Four brass fingers grip an 8 mm plug pin in a power contact. Brass loses its grip with heat and years of use, so something must keep pressing the fingers inward.

The fingers offer a groove 10 mm in diameter and 6.3 mm wide. In front of it is a lip 10.4 mm across, and behind it the contact is 11 mm across. The contact slides in a bore of 11.6 mm, which your part must never touch. A pin moves each finger outward by 0.1 mm.

It goes on after the contact is finished, without tools that could mark the plating, and must stay on for life. The contact carries 60 A and runs warm in damp air. There are four in each connector, so 40,000 a year.

The pressure must outlast warm brass, so I use hard spring steel, nickel plated against damp and baked straight after plating, lest hydrogen crack it under its lasting load. At 40,000 a year a stamped strip formed round a mandrel is the natural route.

The band is 6 mm wide, which leaves 0.3 mm in the groove. Fitted, its inside is 10 mm, the groove's own diameter; free, it is wrapped 15 degrees further, so it always presses. At 0.35 mm thick it measures 10.7 mm outside, and its straight ends reach out to a 10.9 mm circle, below the contact's 11 mm body and well clear of the 11.6 mm bore, even with the fingers spread.

It wraps 310 degrees. That covers all four fingers but leaves a gap, so the band can be sprung open over the 10.4 mm lip and snap into place. Each end runs on straight for 1 mm, so that no curled-in edge digs into the brass. The forming radius is some 14 times the thickness, which hard strip takes without cracking.

The model, in FreeCAD:

```python
"""Phase spring."""

import math

import FreeCAD as App
import Part
from FreeCAD import Vector

PIN_D = 8
OVER_GROOVE = 2
CLIP_T = 0.35
CLIP_W = 6
CLIP_WRAP = 310
CLIP_TAIL = 1
pin = PIN_D

r_in = (pin + OVER_GROOVE) / 2
r_out = r_in + CLIP_T
half = math.radians(CLIP_WRAP / 2)
radial = Vector(math.cos(half), math.sin(half), 0)
tail = Vector(-math.sin(half), math.cos(half), 0) * CLIP_TAIL


def mirrored(p):
    """The same point on the other side of the X axis."""
    return Vector(p.x, -p.y, p.z)


# Open ring with its gap on -X and a straight tangent tail at each end
inner = radial * r_in
outer = radial * r_out
inner_tip = inner + tail
outer_tip = outer + tail

outline = Part.Wire([
    Part.Arc(mirrored(inner), Vector(r_in, 0, 0), inner).toShape(),
    Part.makeLine(inner, inner_tip),
    Part.makeLine(inner_tip, outer_tip),
    Part.makeLine(outer_tip, outer),
    Part.Arc(outer, Vector(r_out, 0, 0), mirrored(outer)).toShape(),
    Part.makeLine(mirrored(outer), mirrored(outer_tip)),
    Part.makeLine(mirrored(outer_tip), mirrored(inner_tip)),
    Part.makeLine(mirrored(inner_tip), mirrored(inner)),
])
band = Part.Face(outline).extrude(Vector(0, 0, CLIP_W))

result = band
Part.show(result)
```
